Inner half of a toy robot's left lower leg. Positions are (rearward of the knee axis, height over floor), depths from the leg's seam, in mm.
- Knee (0, 92): the thigh's tongue, radius 8.5, reaches depth 8.4 and swings ±12°. The outer half's 4.6 post passes it to 9.6, for a screw from your side. Both screws are 2.3 × 8, head 4.4.
- Link (13, 92): an 8.0 eye to depth 3, which swings ±12° too, on the outer half's 4.0 peg, tip at 4.7.
- Outer half: 4.6 screw post at (-4.2, 44.2), tip at 1; 1.8 dowel at (21, 66), tip at 2.
- Ankle (17, 34.5), ±10°: the foot's 7.0 peg, from depth 10.3 in to 5.8. Its stop lug, radii 7.7 to 9.9 and 50° wide above the axis, reaches in to 8.2. From 10.3 outward stands the foot's ear, radius 10.2, with a tail of radius 3.4 round (27, 36).
- Spring, 5 × 13, centred at (12.5, 51.4), depth 2.95, rising 15° rearward, 6.8 N, at an ankle stop 12.7 N. The foot's tongue beside it reaches 3.5.

Two motor wires pass inside. 20 N at the toe, 61 from the ankle. The other leg's space starts at 28. 100,000 yearly.

Three joints meet in this half, so it is a moulded ABS shell with 1.5 mm walls whose bosses all point at the seam.

At the knee a round ear stands beside the tongue, with 0.2 mm of play. Behind its face, at depth 8.6, a socket centres the tip of the post, and the screw head bears on a 1.5 mm floor. A second screw closes the shin near the ankle. The link's peg and the dowel get sockets too.

The ankle has a bore of 7.24 mm for the foot's peg and a curved slot for the lug, which stops the foot at 10°. 20 N × 61 mm at a radius of 8.8 mm is 139 N. Shared with the outer half, on the 1.5 mm wall and the lug's 2.2 mm, it makes about 21 MPa, half of what ABS bears.

End walls 13 mm apart seat the spring; the cradle starts at depth 3.9, clear of the foot's tongue. The middle of the shell stays open for the wires.

The part in CadQuery (millimetres):

```python
"""Left shin inner. Drawn with its depth along +Z, then mirrored: in the result, depths from the seam run along -Z."""

import math
import cadquery as cq

ARC = "arc"


def polar(at, radius, degrees):
    return (at[0] + radius * math.cos(math.radians(degrees)), at[1] + radius * math.sin(math.radians(degrees)))


def turned(points, degrees, about=(0, 0), to=None):
    """The points turned about one point, and that point moved to another."""
    c, s, (x0, y0), (x1, y1) = math.cos(math.radians(degrees)), math.sin(math.radians(degrees)), about, to or about
    return [(x1 + (x - x0) * c - (y - y0) * s, y1 + (x - x0) * s + (y - y0) * c, *rest) for x, y, *rest in points]


def rectangle(x0, y0, x1, y1, radius=0):
    return [(x, y, radius) for x, y in ((x0, y0), (x1, y0), (x1, y1), (x0, y1))]


def circle(at, d):
    return [(*polar(at, d / 2, 10 + 90 * k), *([ARC] if k % 2 else [])) for k in range(4)]


def drop(big, big_r, small, small_r):
    """The outline round two circles."""
    way = math.degrees(math.atan2(small[1] - big[1], small[0] - big[0]))
    spread = math.degrees(math.acos((big_r - small_r) / math.dist(big, small)))
    return [polar(big, big_r, way + spread), (*polar(big, big_r, way + 180), ARC), polar(big, big_r, way - spread), polar(small, small_r, way - spread), (*polar(small, small_r, way), ARC), polar(small, small_r, way + spread)]


def sector(about, inner, outer, first, last):
    """The outline of a piece of a ring."""
    middle = (first + last) / 2
    return [polar(about, outer, first), (*polar(about, outer, middle), ARC), polar(about, outer, last), polar(about, inner, last), (*polar(about, inner, middle), ARC), polar(about, inner, first)]


WALL = 1.5
DRAFT = 1.2
INNER_DRAFT = 0.6
SHUT_OFF = 3.5
LINE_DEPTH = 0.35  # panel lines
PLAY = 0.2
CLEAR_D, COUNTERBORE_D = 2.6, 4.7
POST_D, SHOULDER_D, WELL_D, SPIGOT, WELL_FLOOR = 4.6, 6.6, 7.0, 1.0, 1.5
DOWEL_D, DOWEL_BOSS_D = 1.8, 4.0
KNEE = (0, 92)
ANKLE = (17, 34.5)
ANKLE_LEAN = 10
LINK_OFFSET = 13
LINK_LOW = (KNEE[0] + LINK_OFFSET, KNEE[1])
LINK_PEG_D = 4
LINK_T = 6
KNEE_TONGUE_T = 16.8
KNEE_EAR_R = 9.4
KNEE_EAR_INNER = 17
KNEE_RING_D = 9.4
CALF_OUTER = ((35, -4.5, 24.5, 17.6, 3, 2.6), (42, -7.5, 27.6, 18.8, 3, 2.6), (50, -10.2, 30, 18.5, 3, 2.6), (58, -12.2, 30.2, 17.9, 3, 2.5), (68, -14.4, 27.4, 16.3, 3.1, 2.4), (76, -16.2, 22.4, 15, 3.2, 2.4), (83, -17.6, 16.6, 14.3, 3.3, 2.5), (87.5, -18.2, 14, 14.1, 3.4, 2.6), (89.3, -16.8, 12.8, 12.8, 3.4, 2.6), (90, -13, 10, 9, 3.2, 2.6), (90.3, -7, 5, 2, 3, 2.6))
CALF_INNER = tuple((*row[:3], depth, *row[4:]) for row, depth in zip(CALF_OUTER, (15, 16.3, 16.5, 16.5, 16.4, 16.2, 16, 15.8, 14.2, 10, 2)))
CALF_SIDE = [(-22, 41.4), (17, 36.5), (34, 41), (34, 89.8), (-22, 89.8)]
KNEE_BLOCK, KNEE_BLOCK_H = [(3, 82), (20.6, 82, 1), (20.6, 98.4, 1.6), (8, 97.6), (3, 97)], 10
KNEE_TAIL, KNEE_TAIL_R = (11, 90.6), 3.4
KNEE_BLOCK_ROOM = [(4.5, 83.5), (19.1, 83.5), (19.1, 96.7, 0.8), (4.5, 95.8)]
CALF_CREASE = [(9.4, 84), (16.8, 76.6, ARC), (23.6, 67.4)]
SHIN_SCREW, SHIN_DOWEL = (-4.2, 44.2), (21, 66)
ANKLE_NECK = ((27, -9.4, 29.8, 10, 3, 5), (31, -10.3, 30.3, 10, 3, 5), (35, -10.5, 30.5, 10, 3, 5), (40, -9.9, 30, 10, 3, 5), (44, -8.7, 28, 10, 3, 5), (49, -6.3, 24, 10, 3, 5))
NECK_SIDE = [(-14, 29.6), (-5, 29.6), (2, 30.4), (34, 30.4), (34, 52), (-14, 52)]
ANKLE_LAND = 10.1
ANKLE_PIN_D = 7
ANKLE_HUB_D = 11.6
ANKLE_HUB_FOOT = 5.8
ANKLE_LUG_R, ANKLE_LUG = (7.7, 9.9), (65, 115)
SPRING_ARM = 17.5
SPRING_TILT = 15
SPRING_D = 5
SPRING_FITTED = 13
ANKLE_EAR_R = 10.2
ANKLE_TAIL = (27, 36)
ANKLE_TAIL_R = 3.4
CASE_SEAM = 3.5
CASE_WALL = 1.1
SPRING_Z = CASE_SEAM - CASE_WALL / 2  # the ankle spring lies in the plane of the foot's tongue


def shifted(points, by, closed=True):
    """The points moved to the right of their way, square to it; corners are mitred."""
    spots, count = [cq.Vector(*p[:2]) for p in points], len(points)

    def way(k, step):
        a, b = spots[k], spots[(k + step) % count]
        ahead = (b - a).normalized()
        if points[k][2:] == (ARC,):
            c = spots[(k - step) % count]
        elif points[(k + step) % count][2:] == (ARC,):
            c = spots[(k + 2 * step) % count]
        else:
            return ahead * step
        tangent = ((b - a) * (1 / (b - a).Length ** 2) - (c - a) * (1 / (c - a).Length ** 2)).normalized()
        return tangent * step

    out = []
    for k, point in enumerate(points):
        before = way(k, -1 if closed or k else 1)
        after = way(k, 1 if closed or k < count - 1 else -1)
        mitre = (before + after) * (by / (1 + before.dot(after)))
        extra = tuple(point[2:])
        if extra and extra != (ARC,) and extra[0]:
            extra = (max(extra[0] + math.copysign(1, before.cross(after).z) * by, 0.1),)
        out.append((point[0] + mitre.y, point[1] - mitre.x, *extra))
    return out


def grown(points, by):
    area = sum(a[0] * b[1] - b[0] * a[1] for a, b in zip(points, [*points[1:], points[0]]))
    return shifted(points if area > 0 else points[::-1], by)


def strip(line, width):
    """The outline of a band along an open line."""
    return [*shifted(line, width / 2, False), *shifted(line, -width / 2, False)[::-1]]


def outline(points, z=0.0):
    spots, count, chain = [cq.Vector(*p[:2], z) for p in points], len(points), []
    for k, (point, spot) in enumerate(zip(points, spots)):
        if len(point) == 2 or point[2] in (ARC, 0):
            chain.append((spot, point[2:] == (ARC,)))
            continue
        back, on = (spots[k - 1] - spot).normalized(), (spots[(k + 1) % count] - spot).normalized()
        half = math.acos(back.dot(on)) / 2
        reach, sag = point[2] / math.tan(half), point[2] / math.sin(half) - point[2]
        chain += [(spot + back * reach, False), (spot + (back + on).normalized() * sag, True), (spot + on * reach, False)]
    edges = []
    for k, (spot, midway) in enumerate(chain):
        (following, bent), (last, _) = chain[(k + 1) % len(chain)], chain[(k + 2) % len(chain)]
        if not midway:
            edges.append(cq.Edge.makeThreePointArc(spot, following, last) if bent else cq.Edge.makeLine(spot, following))
    return cq.Wire.assembleEdges(edges)


def prism(points, z0=-2.0, z1=40.0, draft=DRAFT, true_at=0.0, bevel=0.0):
    """An outline drawn out from z0 to z1. It has its sizes at z = true_at, narrows with Z by the draft, and may end in a bevel."""
    slope = math.tan(math.radians(draft))
    if not draft:
        return cq.Solid.extrudeLinear(outline(grown(points, 0), z0), [], cq.Vector(0, 0, z1 - z0))
    levels = [(z0, 0), (z1 - bevel, 0), (z1 - 0.3 * bevel, 0.3 * bevel), (z1, bevel)] if bevel else [(z0, 0), (z1, 0)]
    return cq.Solid.makeLoft([outline(grown(points, (true_at - z) * slope - less), z) for z, less in levels], True)


def round_bar(at, d, z0, z1, draft=0.0):
    """A pin of diameter d at z0, which widens toward z1 by the draft."""
    foot, up, length = cq.Vector(*at, z0), cq.Vector(0, 0, 1), z1 - z0
    if draft:
        return cq.Solid.makeCone(d / 2, d / 2 + length * math.tan(math.radians(draft)), length, foot, up)
    return cq.Solid.makeCylinder(d / 2, length, foot, up)


def lathe(at, profile):
    """A turned form from (radius, height) points, upright at a place."""
    return cq.Workplane("XZ", origin=(*at, 0)).polyline(profile).close().revolve(360, (0, 0, 0), (0, 1, 0))


def running(steps):
    """The running total of the steps, from 0."""
    totals = [0]
    for step in steps:
        totals.append(totals[-1] + step)
    return totals


def passed(marks, s):
    """How many of the marks lie at or before s."""
    return sum(mark <= s for mark in marks)


def evenly(rows, count):
    """Rows at even steps, on curves that pass through the given ones without overshoot."""
    steps = [math.hypot(b[0] - a[0], max(abs(v - u) for u, v in zip(a[1:4], b[1:4]))) for a, b in zip(rows, rows[1:])]
    rates = [[(v - u) / h for u, v in zip(a, b)] for a, b, h in zip(rows, rows[1:], steps)]
    slopes = [rates[0], *([2 * p * q / (p + q) if p * q > 0 else 0 for p, q in zip(a, b)] for a, b in zip(rates, rates[1:])), rates[-1]]
    marks, out = running(steps), []
    for i in range(count):
        s = marks[-1] * i / (count - 1)
        k = min(passed(marks, s), len(steps)) - 1
        t, h = (s - marks[k]) / steps[k], steps[k]
        out.append([(1 + 2 * t) * (1 - t) ** 2 * a + t * (1 - t) ** 2 * h * p + t * t * (3 - 2 * t) * b + t * t * (t - 1) * h * q for a, b, p, q in zip(rows[k], rows[k + 1], slopes[k], slopes[k + 1])])
    return out


def arch(place, x0, x1, depth, fullness, lean, sink=0.3, spans=14):
    """One section: an arch over the seam, whose legs lean in by the draft."""
    turns = [k * math.pi / 200 for k in range(201)]
    powers = [2 / fullness[-1 if t < math.pi / 2 else 0] for t in turns]
    fine = [(math.copysign(abs(math.cos(t)) ** p, math.cos(t)), math.sin(t) ** p if 0 < k < 200 else 0) for k, (t, p) in enumerate(zip(turns, powers))]
    run = running([math.dist(a, b) for a, b in zip(fine, fine[1:])])
    stops = [run[-1] * k / spans for k in range(spans + 1)]
    marks = [(min(passed(run, s), 200) - 1, s) for s in stops]
    unit = [[a + (b - a) * (s - run[i]) / (run[i + 1] - run[i]) for a, b in zip(fine[i], fine[i + 1])] for i, s in marks]
    half, high = (x1 - x0) / 2, depth + sink
    lean = min(lean * high, 0.5 * half)
    points = [cq.Vector(x0 + half + (half - lean * v) * u, place, high * v - sink) for u, v in unit]
    legs = [cq.Vector(-lean, 0, way * high) * (run[-1] / spans) for way in (1, -1)]
    return cq.Edge.makeSpline(points, tangents=legs, parameters=list(range(spans + 1)), scale=False)


def form(rows, inset=0.0, count=22):
    """A sculpted half body through its rows, less a layer of that thickness."""
    rows, arches = evenly(rows, count), []
    for k, (place, x0, x1, depth, *fullness) in enumerate(rows):
        a, b = rows[max(k - 1, 0)], rows[min(k + 1, count - 1)]
        rates = [way * (b[i] - a[i]) / (b[0] - a[0]) for i, way in ((1, -1), (2, 1), (3, 1))]
        steepest = max(rates, key=abs)
        slide = inset * steepest / math.hypot(1, steepest)
        less = [inset * math.hypot(1, rate) - rate * slide for rate in rates]
        lean = math.tan(math.radians(DRAFT)) * min(math.hypot(1, max(map(abs, rates[:2]))), 6)
        arches.append(arch(place + slide, x0 + less[0], x1 - less[1], depth - less[2], fullness, lean))
    top = cq.Solid.makeLoft([cq.Wire.assembleEdges([edge]) for edge in arches]).Faces()[0]
    ends = [edge for edge in top.Edges() if edge.positionAt(0.5).z > 0]
    sides = [edge for edge in top.Edges() if edge.positionAt(0.5).z < 0]
    chords = [cq.Edge.makeLine(edge.positionAt(0), edge.positionAt(1)) for edge in ends]
    base = cq.Face.makeFromWires(cq.Wire.assembleEdges([*chords, *sides]))
    caps = [cq.Face.makeFromWires(cq.Wire.assembleEdges([edge, chord])) for edge, chord in zip(ends, chords)]
    return cq.Solid.makeSolid(cq.Shell.makeShell([top, base, *caps])).fix()


def trimmed(body, points, by=0.0):
    """What lies of a form inside a side outline, less a layer of that thickness."""
    return body.intersect(prism(grown(points, -by))).Solids()[0]


def well(at, foot=0.0, d=WELL_D):
    """A boss round the screw's counterbore, with a socket for the tip of the post."""
    socket, outer = (POST_D + PLAY) / 2, d / 2
    return lathe(at, [(socket, foot), (outer, foot), (outer + 0.45, foot + 40), (0, foot + 40), (0, foot + SPIGOT), (socket, foot + SPIGOT)])


def counterbore(at, foot=0.0):
    seat = foot + SPIGOT + WELL_FLOOR
    return lathe(at, [(0, foot + 0.5), (CLEAR_D / 2, foot + 0.5), (CLEAR_D / 2, seat), (COUNTERBORE_D / 2, seat), (COUNTERBORE_D / 2 + 0.42, seat + 40), (0, seat + 40)])


def socket(at, d=DOWEL_D + PLAY, foot=0.0, deep=6.0, outer=DOWEL_BOSS_D):
    return lathe(at, [(d / 2, foot), (outer / 2, foot), (outer / 2 + 0.42, foot + 40), (0, foot + 40), (0, foot + deep), (d / 2 - deep / 100, foot + deep)])


def tongue(at, radius, top):
    return [(at[0] - radius, top), (at[0] - radius, at[1]), (at[0], at[1] - radius, ARC), (at[0] + radius, at[1]), (at[0] + radius, top)]


def ring_groove(at, d, face):
    return lathe(at, [(d / 2 - 0.7, face + 0.1), (d / 2 - 0.3, face - 0.4), (d / 2 + 0.3, face - 0.4), (d / 2 + 0.7, face + 0.1)])


def by_spring(points):
    """Points along and across the ankle spring, from its middle, as they lie on the leg."""
    return turned(points, SPRING_TILT, (0, -SPRING_ARM), ANKLE)


def spring_cradle(room, middle, rim):
    """A box that reaches to the side of the foot's tongue. Its end walls seat the spring, behind a lead-in; its side walls are hollowed for it."""
    end, r, start = SPRING_FITTED / 2, SPRING_D / 2 + PLAY, by_spring([(-SPRING_FITTED / 2, 0)])[0]
    box, core = by_spring(rectangle(-end - WALL, -r - 0.9, end + WALL, r + 0.9, 0.8)), by_spring(rectangle(-end, 0.8 - r, end, r - 0.8))
    return (
        room.cut(cq.Workplane(obj=prism(box, rim, 40, -INNER_DRAFT, rim)).cut(prism(core, rim - 1, 41, INNER_DRAFT, middle + r)))
        .union(prism(core, rim - 0.1, rim + 0.6, 35, rim + 0.5))
        .union(cq.Solid.makeCylinder(r, SPRING_FITTED, cq.Vector(*start, middle), cq.Vector(*polar((0, 0), 1, SPRING_TILT), 0)))
    )


t, link = KNEE_TONGUE_T / 2 + PLAY, LINK_T / 2 + PLAY
ear, scallop = KNEE_EAR_INNER, drop(ANKLE, ANKLE_EAR_R + 0.5, ANKLE_TAIL, ANKLE_TAIL_R + 2.3)
bore, swept = ANKLE_PIN_D / 2 + 0.12, ANKLE_LEAN + 0.3

crease = cq.Workplane(obj=prism(strip(CALF_CREASE, 0.8), 5, draft=0)).cut(form(CALF_INNER, LINE_DEPTH))
knee_flank = cq.Solid.makeLoft([outline(drop(KNEE, KNEE_EAR_R - 0.3, KNEE_TAIL, KNEE_TAIL_R), t), outline(drop(KNEE, KNEE_EAR_R - 0.6, polar(KNEE, 1, -7), KNEE_EAR_R - 1.4), ear - 1.2)], True)

skin = (
    cq.Workplane(obj=trimmed(form(CALF_INNER), CALF_SIDE))
    .cut(crease)
    .cut(prism(scallop, 9, 22, -DRAFT, 9))
    .union(trimmed(form(ANKLE_NECK, count=8), NECK_SIDE))
    .union(round_bar(ANKLE, ANKLE_HUB_D + 0.1, ANKLE_HUB_FOOT - 1, ANKLE_LAND))
    .union(prism(KNEE_BLOCK, -2, KNEE_BLOCK_H, bevel=2.2))
    .union(knee_flank)
    .union(prism(circle(KNEE, 2 * KNEE_EAR_R), t, ear, 2, t, bevel=1.1))
    .union(round_bar(KNEE, WELL_D + 1, -1, t + 1))
    .cut(ring_groove(KNEE, KNEE_RING_D, ear))
    .cut(lathe(ANKLE, [(0, 4), (bore - 0.08, 4), (bore, ANKLE_LAND - 0.4), (bore + 0.5, ANKLE_LAND + 0.1), (0, ANKLE_LAND + 0.1)]))
    .cut(prism(sector(ANKLE, ANKLE_LUG_R[0] - 0.3, ANKLE_LUG_R[1] + 0.3, ANKLE_LUG[0] - swept, ANKLE_LUG[1] + swept), 7, 11, 0))
    .cut(counterbore(KNEE, t))
    .cut(counterbore(SHIN_SCREW))
)

room = (
    cq.Workplane(obj=trimmed(form(CALF_INNER, WALL), CALF_SIDE, WALL))
    .cut(prism(grown(scallop, WALL), 9 - WALL, 22, -DRAFT, 9))
    .union(form(ANKLE_NECK, WALL, count=8))
    .union(prism(KNEE_BLOCK_ROOM, -2, KNEE_BLOCK_H - WALL, bevel=1.3))
    .union(prism(circle(KNEE, 2 * (KNEE_EAR_R - WALL)), t - 1, ear - WALL, 2, t, bevel=0.8))
    .union(prism(tongue(KNEE, KNEE_EAR_R + 0.4, 105), -2, t, SHUT_OFF, t))
    .union(prism(rectangle(8, 94, LINK_LOW[0] + 5, 102), -2, link + 0.1, SHUT_OFF, LINK_T / 3))
    # the core's face, on which the rim of the shell is formed
    .union(cq.Solid.makeBox(200, 460, 20, cq.Vector(-100, -140, -20)))
    .cut(round_bar(ANKLE, ANKLE_HUB_D - 0.1, ANKLE_HUB_FOOT, 12, INNER_DRAFT))
)
room = (
    spring_cradle(room, SPRING_Z, SPRING_Z + CASE_WALL / 2 + 0.4)
    .cut(well(KNEE, t))
    .cut(socket(LINK_LOW, LINK_PEG_D + PLAY, link, 5, SHOULDER_D))
    .cut(well(SHIN_SCREW))
    .cut(socket(SHIN_DOWEL, deep=8))
)

result = skin.cut(room).mirror("XY")
```
